The round door of a wafer dryer needs a handle at its free edge, for gloved fingers. The steel door plate, 4 mm thick, offers a flat strip 13 mm wide and 142 long there, next to a ring that stands 12 mm high. Two M4 screws, 130 mm apart on the strip's centreline, come through the plate from behind and reach 8 mm beyond it. People may pull the handle or lean on the open door with 150 N in any direction. It is wiped with solvents in a clean room, so it must not rust, shed paint or hide dirt. We need 200 a year.

Bare 316L needs no paint and stands the solvents. At 200 a year the handle is milled in one piece from flat bar, 13 mm wide to match the strip, with its edges broken.

It is a bridge, 142 mm long and 34 high. The opening is 118 × 24 mm, room for the tips of four gloved fingers, which hook in from the door's free edge. They reach 13 mm in, as far as the ring: between its top and the grip only 12 mm are left, too little for a hand to close round the grip. The bridge is 10 mm thick: a 150 N pull in the middle of the 130 mm span gives at most 150 × 130 / 4 = 4,900 N mm, or 22 MPa.

The legs are 12 mm long and tapped M4, 12 mm deep, so the screws stay hidden behind the plate. A sideways push at grip height, 29 mm up, prises each leg about its edge with 150 × 29 / 2 / 6.5 = 335 N, or one leg alone with up to 670 N if the push comes at that end, which an M4 screw carries easily. Rounded corners inside and on top leave nothing sharp to wipe round.

The model, in FreeCAD:

```python
"""Door handle."""

import FreeCAD as App
import Part
from FreeCAD import Vector

THICK = 12
BAR_HALF = 71
HANDLE_W, HANDLE_H, HANDLE_LEG = 13, 34, 12
SIDES = (-1, 1)


def round_across(shape, z, radius):
    """Round the edges that run along x at height z."""
    edges = [e for e in shape.Edges
             if abs(e.CenterOfMass.x) < 1e-4 and abs(e.CenterOfMass.z - z) < 1e-4]
    return shape.makeFillet(radius, edges)


gap = BAR_HALF - HANDLE_LEG
right = [(gap, HANDLE_H - 10), (gap, 0), (BAR_HALF, 0), (BAR_HALF, THICK), (BAR_HALF - 3, HANDLE_H)]
points = [Vector(-HANDLE_W / 2, y, z) for y, z in right + [(-y, z) for y, z in right[::-1]]]
profile = Part.Face(Part.makePolygon(points + points[:1]))
handle = profile.extrude(Vector(HANDLE_W, 0, 0))
handle = round_across(handle, HANDLE_H - 10, 6)
handle = round_across(handle, HANDLE_H, 3)

screws = [Part.makeCylinder(4 / 2, 12, Vector(0, s * (BAR_HALF - HANDLE_LEG / 2), 0)) for s in SIDES]
handle = handle.cut(screws)

result = handle
Part.show(result)
```
